Two rods move the little finger through a piece worn on it, which is made to each patient's measure; 30 units a year need one to begin with. From the finger's middle joint, x toward the tip and z out of the back of the hand: the finger is 18 mm thick behind the joint and 15 mm ahead of it, and the joint bends to about 60°. The rods, 3.2 mm thick with eyes of 4.5 mm radius, are pinned at (-6, 20) and (15, 19). Each pushes or pulls with 5 N, mostly along the finger near full bend, and with up to 60 N if the finger jams. The 4 mm steel pins enter from the outer side of this right hand (-y), away from the ring finger, and have a 3.2 mm waist, 3 mm long, behind a 4 mm bead. They must pull out by hand.

A flexible resin of about 80 Shore A bends with the joint, so no hinge has to be lined up with it. Printing makes every size without a tool.

Two bands, 2.5 mm thick at the sides, are joined beside the joint by a tie of 10 mm² on each side. On the back each band thickens to 5 mm, a saddle that resists tilting when the rod pushes along the finger. The palm side is cut back in a V, and the bands would only meet there at 80°.

Each lug is a fork with 3 mm cheeks and a 3.6 mm slot, which keeps the pull in the finger's middle plane. The near hole is 3.9 mm and grips the pin. The far one is 3.2 mm, and the bead snaps through it.

At 5 N a lug gives way by an estimated 3 mm. A jammed finger puts 60 / 20 = 3 MPa on the ties, which is to be tested.

CAD program (CadQuery, mm):

```python
"""Little double ring. The finger runs along x, its middle joint at the origin. On the back of the finger each band is a long, thick saddle under its lug;
on the palm side both are cut back. Two side ties bend with the joint. In the grasp the rods push mostly along the finger: the ties
then hold the bands to each other, round the bent joint, and the saddles take the tilt. 5 N move a lug by about 3 mm, or 4 with the give of the flesh."""

import math
import cadquery as cq

LEAD_IN = 0.3
RINGS = {  # bores, ends, pins, side: one size for each digit, of which only the little finger's is drawn here; for other hands the bores, ends and lug heights are printed to measure
    "Little": ((18, 15), (-16, 19), ((-6, 20), (15, 19)), -1),
    "Ring": ((20, 17), (-20, 24), ((-8, 19), (18, 24)), 1),
    "Middle": ((22, 19), (-24, 27), ((-16, 18), (20, 26)), 1),
    "Index": ((20, 17), (-22, 24), ((-17, 17), (18, 23)), 1),
    "Thumb": ((22, 19), (-18, 22), ((-8, 18), (15, 17)), 1),
}
BAND_T, BAND_BACK, BAND_EDGE = 2.5, 2.5, 0.8  # the wall between the fingers, and what the saddle on the back adds to it
TIE_L, TIE_W, TIE_R, PALM_CUT = 10, 4, 2, 80  # the bands meet on the palm side at that angle of the joint
RING_LUG_R, RING_CHEEK, RING_GAP, RING_SLOT, RING_HOLE = 4.5, 3, 3.6, 5, 3.9  # each lug is a fork round its rod
RING_FORK = RING_GAP + 2 * RING_CHEEK
WAIST_D = 3.2


def polar(r, angle):
    return r * math.cos(angle), r * math.sin(angle)


def bearing(v):
    return math.atan2(v[1], v[0])


def rounded(corners, selector):
    """A face within corners (x, y), the selected ones rounded."""
    return cq.Sketch().polygon([*corners, corners[0]]).vertices(selector).fillet(TIE_R).reset()


def is_rim(edge):
    """The round edges of the holes for the rods."""
    return edge.geomType() == "CIRCLE" and any(
        math.isclose(edge.radius(), d / 2, abs_tol=0.001) for d in (WAIST_D, RING_HOLE)
    )


name = "Little"

bores, ends, pins, side = RINGS[name]
(rear, front), half = (bore / 2 for bore in bores), TIE_L / 2
inside = [(ends[0], rear), (-half, rear), (half, front), (ends[1], front)]
a, b, slope = rear + BAND_T + 1, front + BAND_T + 1, math.tan(math.radians(PALM_CUT / 2))
back = rounded([(-half, TIE_W / 2), (half, TIE_W / 2), (half, a + BAND_BACK), (-half, a + BAND_BACK)], "<Y")
palm = rounded([(-a * slope, -a), (b * slope, -b), (half, -TIE_W / 2), (-half, -TIE_W / 2)], ">Y")

sections = [
    cq.Workplane("YZ", origin=(x, 0, BAND_BACK / 2))
    .slot2D(BAND_BACK + 2 * (r + BAND_T), 2 * (r + BAND_T), 90)
    .val()
    for x, r in inside
]
finger = (
    cq.Workplane("XY")
    .polyline([(ends[0], 0), *inside, (ends[1], 0)])
    .close()
    .revolve(360, (0, 0, 0), (1, 0, 0))
)
ring = (
    cq.Workplane(obj=cq.Solid.makeLoft(sections, True))
    .cut(finger)
    .faces("<X or >X")
    .edges()
    .fillet(BAND_EDGE)
)
for opening in (back, palm):
    ring = ring.cut(cq.Workplane("XZ").placeSketch(opening).extrude(a, both=True))

for (px, pz), r, span in zip(pins, (rear, front), ((ends[0] + BAND_EDGE, -half - 0.2), (half + 0.2, ends[1] - BAND_EDGE))):
    feet = [(x - px, r + BAND_BACK - pz) for x in span]
    flanks = [polar(RING_LUG_R, bearing(foot) + way * math.acos(RING_LUG_R / math.hypot(*foot))) for foot, way in zip(feet, (-1, 1))]
    lug = (
        cq.Workplane("XZ", origin=(px, 0, pz))
        .moveTo(*feet[0])
        .lineTo(*feet[1])
        .lineTo(*flanks[1])
        .tangentArcPoint(flanks[0], relative=False)
        .close()
        .extrude(RING_FORK / 2, both=True)
    )
    ring = ring.union(lug)

for x, z in pins:
    slot = cq.Workplane("XY").box(6 * RING_LUG_R, RING_GAP, 2 * RING_SLOT).translate((x, 0, z))
    axis = cq.Workplane("XZ", origin=(x, 0, z))
    waist = axis.circle(WAIST_D / 2).extrude(RING_FORK, both=True)
    hole = axis.circle(RING_HOLE / 2).extrude(-side * RING_FORK)
    ring = ring.cut(slot).cut(waist).cut(hole)

result = ring.edges().filter(is_rim).chamfer(LEAD_IN)
```
